When a breaker's trip coil is energised, its plunger moves 6 mm forward with 78 N at the start and up to 150 N further on, and this rod lets it pull a tab on the trip bar behind it. The plunger's rear face at rest is the datum; it has an M5 thread 12 deep. Just behind it the rod passes a stop plate with a 7 mm hole. The tab's rear face is 38.5 back, and its edge passes 4 from the rod's axis. A knurled M5 nut, 11.5 long and 20 across its collar, catches the tab from behind, and a lock nut 4.7 thick secures it. Fitters set the nut until it almost touches. Volume: 300 a year.

The pull is small, but the tab lies on one side of the rod, so the nut takes it off the axis, at worst at its rim, 10 out. There the peak of 150 N bends the rod with 1500 N mm, which is 235 MPa in the 4.02 mm core of an M5 thread, and the pull itself adds 12. Soft stainless bar yields at 190 MPa, too little for these 247, so the rod must be of cold-drawn stainless bar, which at this size yields at about 400. So the mating threads set the diameter, and a plain 5 mm rod clears both the stop plate's hole and the tab's edge.

Its length adds up from the neighbours. 10 go into the plunger; behind it the tab is at 38.5, and the two nuts end at about 55. With 2 to show beyond the lock nut that makes 57, so the rod is 67 long.

Both ends are threaded over 25. At the rear this gives the nut over 6 mm of adjustment toward the tab, and with equal threads the rod can go in either way round. Stainless rod needs no plating, which would thicken the threads. It is cut to length, threaded, and chamfered by 0.5 at both ends so that the nuts start easily.

CAD program (CadQuery, mm):

```python
"""Shunt rod. From the plunger's rear face. The nut on its far end pulls the trip bar's tab."""

import cadquery as cq

TRIP_BAR = (212, 309)
SHUNT_Y = 340
SHUNT_ROD = 5
SHUNT_ROD_IN = 10
SHUNT_BACK = 90
SHUNT_ROD_L = SHUNT_ROD_IN + SHUNT_Y - SHUNT_BACK - TRIP_BAR[0] + 19


result = (
    cq.Workplane("XY", origin=(0, 0, -SHUNT_ROD_IN))
    .circle(SHUNT_ROD / 2)
    .extrude(SHUNT_ROD_L)
    .faces("|Z")
    .edges()
    .chamfer(0.5)
)
```
